Each leg of a motion platform hinges on a pin at either end. The pin is fixed in the flat tongue of a shaft and carries a bearing on each side.

1. Datum is the middle of the tongue, which is 28 mm thick with a 17 mm hole. One face has a recess, 22.5 mm wide and 2 mm deep.
2. The two taper bearings have a 17 mm bore. Their inner rings lie from 14.3 to 26.3 mm on each side and must not creep.
3. Fixed covers begin 29.5 mm from the middle.
4. The leg's load is 18.5 kN, pushing and pulling, shared by both bearings.
5. The pin must come to the same place at every assembly, without measuring.
6. 360 a year.

The pin is a short beam. Each bearing takes 9.25 kN. On the recessed side this acts 8.3 mm from the tongue's hole, so the bending moment is 77 N m. On a 17 mm diameter that gives 159 MPa, with 41 MPa of shear. I use 42CrMo4, turned, hardened and ground, because the load reverses and the press fits must keep their size.

The pin is ground to 17.02 mm, which is a light press in both the tongue and the bearing rings. A collar, 22 mm in diameter and 2 mm wide, stops in the tongue's recess. It sets the position and ends flush with the tongue, so it takes no room from the bearing.

At 52 mm long, the pin ends 0.3 mm inside the outer faces of the rings and 3.5 mm short of the covers. Chamfers of 1 mm start it in the tongue and the rings on the pin.

The model, in CadQuery:

```python
"""Cross pin."""

import cadquery as cq

SEAT = 0.02

# taper roller bearing 30203 to ISO 355: its bore and the width of its cone
BORE = 17
CONE = 12
TONGUE_W = 28
PIN_L = TONGUE_W + 2 * CONE
PIN_COLLAR = (22, 2)  # the pin is pressed home on its collar

r = (BORE + SEAT) / 2
low = TONGUE_W / 2 - PIN_COLLAR[1]

pin = cq.Workplane("XY").cylinder(PIN_L, r).faces("<Z or >Z").edges().chamfer(1)
collar = cq.Workplane("XY").workplane(offset=low).circle(PIN_COLLAR[0] / 2).extrude(PIN_COLLAR[1])

result = pin.union(collar)
```
